A rotary air drive turns its shaft by pressure on one vane. This is the vane's stiff core; a soft seal is moulded round it afterwards.

- Chamber: 78 mm diameter, 28 mm wide, 4 mm corner radius. Leave 1.5 mm to wall and floors for the seal, which must stay on if its bond fails.
- Shaft: 29.5 mm across its teeth, with seven round gaps of 6 mm radius, 2 mm deep, at 22.5°, 67.5°, 112.5°, 180°, 247.5°, 292.5° and 337.5° from the vane. No play is allowed.
- A fixed partition's lip runs on the hub, at 35 mm diameter.
- The partition's ribs reach 25° to each side of its middle at radius 26 mm. The vane must swing 270° between them.
- Load: 8 bar on either face, reversing every cycle.
- Yearly need: 600.

The core has teeth, ribs and a thin edge in one piece, and must bond to a moulded seal. I mould it in PA6-GF30.

The web is 4.5 mm thick. Three gussets on each side, 3 mm thick, carry the bending. At 8 bar the root moment is 0.8 x 28 x 21.5 x 10.75 = 5,200 Nmm. Over three gussets 17 mm deep that is about 12 MPa, before the notch at their 0.5 mm root fillets.

The partition leaves 20° for half the vane at radius 26, or 8.9 mm. The gussets reach 8.5 mm, so the swing passes 270° with a little to spare.

The toothed bore is 0.04 mm tight a side and has no draft, so it grips along its whole 25 mm. Round the free edges runs a 2.5 mm tongue with ten 1.6 mm holes, through which the seal locks itself. The hub's ends step down to 32.6 mm to make room for the seal there.

The part in build123d (millimetres):

```python
"""Vane core."""

from functools import cache
from math import cos, radians, sin, sqrt
from build123d import *

DRAFT = 0.6
CHAMBER_D, CHAMBER_W, CHAMBER_CORNER = 78, 28, 4
HUB_D, HUB_CORNER, HUB_REBATE_D, HUB_REBATE_L = 35, 3, 32.6, 1.5
BLADE_T, TONGUE_T = 4.5, 2.5  # each seal straddles a tongue on its core's edge
SEAL_GAP, SEAL_WRAP = 1.5, 5  # from the wall to the tongue, and to the step where the seal ends
ANCHOR_D, ANCHOR_GAP, ANCHOR_PITCH = 1.6, 3.4, 5  # holes in the tongue, through which the seal's two sides are one
GUSSETS, GUSSET_T, GUSSET_PITCH, ROOT_R = 3, 3, 6.5, 0.5
VANE_GUSSET = [(10, 8.5), (31, 8.5), (33, 0)]  # (x, half width); they land on the partition's gussets before their roots run under its lip
TOOTH_GAPS = (22.5, 67.5, 112.5, 180, 247.5, 292.5, 337.5)  # from the blade; uneven, so that the vane fits the shaft one way
TOOTH_DEPTH, FLUTE_CUTTER = 2, 12  # the gaps between the teeth are round
VANE_SPLINE_D = 29.5
VANE_TIGHT = 0.04
CORE_W = CHAMBER_W - 2 * SEAL_GAP


def clock(radius, angle):
    return (radius * sin(radians(angle)), radius * cos(radians(angle)))


def half_section(outside, inside=None, rounded=()):
    """The half section between two profiles, both with z rising; rounded: (diameter, z, radius) of filleted corners."""
    inside = inside or [(0, outside[0][1]), (0, outside[-1][1])]
    with BuildSketch(Plane.XZ) as half:
        Polygon(*[(d / 2, z) for d, z in [*outside, *inside[::-1]]], align=None)
        for d, z, radius in rounded:
            fillet(half.vertices().sort_by_distance((d / 2, z))[0], radius)
    return half.sketch


def tooth_gaps(tip_d):
    """The middles of the round gaps between a spline's teeth."""
    return [clock(tip_d / 2 - TOOTH_DEPTH + FLUTE_CUTTER / 2, 90 - angle) for angle in TOOTH_GAPS]


def splined(tip_d, play=0.0):
    with BuildSketch() as teeth:
        Circle(tip_d / 2 + play)
        with Locations(*tooth_gaps(tip_d)):
            Circle(FLUTE_CUTTER / 2 - play, mode=Mode.SUBTRACT)
    return teeth.sketch


def blade_outline(gap, y, start):
    """In the plane y, a gap away from the chamber's wall and floors. The vane's begins at start, the partition's a gap away from the hub."""
    outer, inner = sqrt((CHAMBER_D / 2 - gap) ** 2 - y**2), start or sqrt((HUB_D / 2 + gap) ** 2 - y**2)
    with BuildSketch(Plane.XZ.offset(-y)) as outline:
        with Locations((inner, 0)):
            Rectangle(outer - inner, CHAMBER_W - 2 * gap, align=(Align.MIN, Align.CENTER))
        fillet(outline.vertices().group_by(Axis.X)[-1], max(CHAMBER_CORNER - gap, 1))
        if not start:
            fillet(outline.vertices().group_by(Axis.X)[0], max(HUB_CORNER - gap, 1))
    return outline.sketch


def inside_corners(part):
    borders = [edge for face in part.faces() for edge in face.edges()]
    return [edge for edge in part.edges() if sum(edge.is_same(border) for border in borders) == 2 and edge.is_interior]


def blade(gusset, start=None):
    """A web with gussets on both sides, and round its edge the tongue with the seal's anchor holes."""
    edge, tip = CHAMBER_W / 2 - ANCHOR_GAP, CHAMBER_D / 2 - ANCHOR_GAP
    ends = [tip] if start else [tip, HUB_D / 2 + ANCHOR_GAP]
    with BuildPart() as plate:
        with BuildSketch(Plane.XZ):
            with GridLocations(0, GUSSET_PITCH, 1, GUSSETS):
                Rectangle(CHAMBER_D, GUSSET_T)
        extrude(amount=HUB_D / 2, taper=DRAFT, both=True)
        with BuildSketch():
            Polygon(*[(x, -y) for x, y in gusset], *[(x, y) for x, y in gusset[::-1] if y], align=None)
        extrude(amount=CHAMBER_W, both=True, mode=Mode.INTERSECT)
        extrude(blade_outline(SEAL_WRAP, 0, start), amount=BLADE_T / 2, both=True)
        with BuildSketch(Plane.XZ) as anchors:
            with Locations(*[((HUB_D + CHAMBER_D) / 4, z) for z in (edge, -edge)]):
                with GridLocations(ANCHOR_PITCH, 0, 3, 1):
                    Circle(ANCHOR_D / 2)
            with Locations(*[(x, 0) for x in ends]):
                with GridLocations(0, ANCHOR_PITCH, 1, 4):
                    Circle(ANCHOR_D / 2)
        extrude(blade_outline(SEAL_GAP, 0, start) - anchors.sketch, amount=TONGUE_T / 2, both=True)
    return plate.part


def rounded_gussets(core):
    """Fillets where the gussets stand on the web and on the hub."""
    span = (GUSSETS - 1) * GUSSET_PITCH / 2 + GUSSET_T / 2
    roots = [edge for edge in inside_corners(core.part) if abs(edge.center().Z) < span + 0.1 and abs(edge.center().Y) > BLADE_T / 2 - 0.1]
    fillet(roots, ROOT_R)


BLADE_START = 10
HUB_Z = CORE_W / 2 - HUB_REBATE_L
HUB_OUT = [(HUB_REBATE_D, -CORE_W / 2), (HUB_REBATE_D, -HUB_Z), (HUB_D, -HUB_Z), (HUB_D, HUB_Z), (HUB_REBATE_D, HUB_Z), (HUB_REBATE_D, CORE_W / 2)]


@cache
def make_vane_core():
    """Its spline has no draft, so that it grips the shaft all along."""
    with BuildPart() as vane:
        revolve(half_section(HUB_OUT), Axis.Z)
        add(blade(VANE_GUSSET, BLADE_START))
        rounded_gussets(vane)
        extrude(splined(VANE_SPLINE_D, -VANE_TIGHT), amount=CORE_W, both=True, mode=Mode.SUBTRACT)
    return vane.part


result = make_vane_core()
```
